Each wheel of a patrol rover hangs on an arched leg, a closed aluminium box, and this plate is its underside. We need 120 a year. From the kingpin's middle, with x rearward in the leg's plane and y up the pin, its lower face leaves a 60 mm boss round the pin level, at y = -30. It lands at (521, -435) on the knee housing, heading 57° below level; the housing's roof is 10° off square to it there.

The plate lies between two 4 mm side plates, 46 mm apart, which will be cut to follow its curve. At the boss the box is 58 mm deep, with a 4 mm back. A kerb blow bends it there with 1.25 kN m in the leg's plane. Two cable clips with M4 screws sit under the plate, 172 and 387 mm up from its lower end. Rain and road spray reach it.

The underside is one flange of the box, so I match the 4 mm of the others. With 46 mm flanges and two sides, the section at the boss has about 13.7 cm³, and 1.25 kN m gives 91 MPa, under the 115 or so at which welded 6061 yields.

The plate is 6061-T6, cut flat and rolled once through 57°. An inside radius of 110 mm is over 27 times the thickness, so the hard temper doesn't crack, and the flange force turns gently instead of pulling at a sharp corner.

The upper end is hollowed to fit round the boss, so the weld follows the tube. The lower end is cut square; on the sloping roof its inner edge touches and the outer one stands 0.7 mm off, which opens the joint toward the welder. The clips' M4 threads are tapped straight into the plate. Two 5 mm holes, 12 and 322 mm up from that end, let the closed box breathe during welding and afterwards. The lower one is also the drain for water that runs down inside: the box is lowest at the plate's lower end, and a hole 72 mm up would leave about 0.1 litre standing there. At 12 mm about 3 ml stays, and the hole's edge is still nearly 10 mm from the end, clear of the weld.

The part in build123d (millimetres):

```python
"""Leg belly."""

from functools import cache
from math import acos, asin, cos, degrees, radians, sin, sqrt, tan
from build123d import *

KINGPIN_TILT = 15
LEAN_DIP = 45  # the lean axis passes 250 under the contact patch, so on a slope the ground rights the wheels, and they help the body to hang plumb
KNEE_BACK, KNEE_DROP, LEG_SLOPE = 606, 468, 33  # in the leg's plane: the knee from the kingpin's middle, and the leg's lower straight from the kingpin's direction
BOSS_D = 60
LEG_W, LEG_DEPTH, LEG_T = 54, 56, 4
LEG_UNDER = -30
LEG_INNER_R = 110
KNEE_TOP = 82
LEG_FORWARD = 11  # of the roof's middle, where the leg stands on it
VENT_D = 5
LEG_VENTS = (90, 400)  # up the leg from the knee; the lower one drains the box, just clear of the end's weld
CLIP_UPS = (250, 465)
LEAN_SLOPE = degrees(asin(cos(radians(KINGPIN_TILT)) * sin(radians(LEAN_DIP))))
LEG_MITRE = LEAN_SLOPE - LEG_SLOPE  # the leg's end lies on the knee housing's roof
KNEE_IN_LEG = Pos(KNEE_BACK, -KNEE_DROP) * Rot(0, 0, LEAN_SLOPE)
FOOT_IN_LEG = KNEE_IN_LEG * Pos(-LEG_FORWARD, KNEE_TOP) * Rot(0, 0, -LEG_MITRE) * Pos(0, -KNEE_TOP)


def spot(frame, *xyz):
    return (frame * Pos(*xyz)).position


def facing(point, way):
    return Plane(Vector(point), z_dir=Vector(way)).location


HIGH = (Align.CENTER, Align.CENTER, Align.MAX)
CUT = Mode.SUBTRACT


def closed(bends):
    """A face from corners, each one point or the three points of an arc, with straight lines between them."""
    with BuildSketch() as sketch:
        with BuildLine():
            for here, after in zip(bends, bends[1:] + bends[:1]):
                if len(here) == 3:
                    ThreePointArc(*here)
                if (here[-1] - after[0]).length > 1e-6:
                    Line(here[-1], after[0])
        make_face()
    face = sketch.sketch.face()
    return face if face.normal_at().Z > 0 else -face


def outline(*corners):
    """A polygon through (x, y) or, for a rounded corner, (x, y, radius)."""
    points, bends = [Vector(c[0], c[1]) for c in corners], []
    for k, (point, corner) in enumerate(zip(points, corners)):
        if len(corner) < 3 or not corner[2]:
            bends.append((point,))
            continue
        back, on = (points[k - 1] - point).normalized(), (points[(k + 1) % len(points)] - point).normalized()
        half = acos(back.dot(on)) / 2
        reach, middle = corner[2] / tan(half), (back + on).normalized() * corner[2] * (1 / sin(half) - 1)
        bends.append((point + back * reach, point + middle, point + on * reach))
    return closed(bends)


def shifted(path, by):
    """The corners (x, y, radius) of a path that runs at a distance to the left of the given one."""
    points = [Vector(c[0], c[1]) for c in path]
    ways = [(b - a).normalized() for a, b in zip(points, points[1:])]
    corners = []
    for point, corner, a, b in zip(points, path, ways[:1] + ways, ways + ways[-1:]):
        moved = point + Vector(-a.Y - b.Y, a.X + b.X) * by / (1 + a.dot(b))
        corners.append((moved.X, moved.Y, corner[2] - by * (1 if a.cross(b).Z > 0 else -1) if len(corner) > 2 else 0))
    return corners


def folded(path, thickness):
    """The section of a bent sheet with one face on the path and the metal to its left (to its right if negative)."""
    return outline(*path, *shifted(path, thickness)[::-1])


def holes(d, places, depth=None):
    """Holes in the piece that is being built: through along z, or down each place's z to a depth."""
    with Locations(*places):
        if depth:
            Cylinder(d / 2, depth, align=HIGH, mode=CUT)
        else:
            Cylinder(d / 2, 400, mode=CUT)


def leg_line(height, rise, side, radius, start=0, short=0):
    """The leg's back or belly: out from the kingpin, round the arch, and down to the knee housing."""
    end, slope = spot(FOOT_IN_LEG, side * LEG_DEPTH / 2, KNEE_TOP + (side * LEG_DEPTH / 2 + short) * tan(radians(LEG_MITRE))), tan(radians(90 - LEG_SLOPE))
    x = (end.Y + slope * end.X - height) / (slope + tan(radians(rise)))
    return [(start, height + start * tan(radians(rise))), (x, height + x * tan(radians(rise)), radius), (end.X, end.Y)]


LEG_START = sqrt(BOSS_D**2 - (LEG_W - 2 * LEG_T) ** 2) / 2
LEG_BELLY = leg_line(LEG_UNDER, 0, -1, LEG_INNER_R, LEG_START + 1, LEG_T)


@cache
def make_leg_belly():
    with BuildPart() as belly:
        extrude(folded(LEG_BELLY, LEG_T), LEG_W / 2 - LEG_T, both=True)
        holes(BOSS_D + 0.2, [Rot(90, 0, 0)])
        for d, ups in ((4, CLIP_UPS), (VENT_D, LEG_VENTS)):
            holes(d, [FOOT_IN_LEG * facing((-LEG_DEPTH / 2, up, 0), (-1, 0, 0)) for up in ups], LEG_T)
    return belly.part


result = make_leg_belly()
```
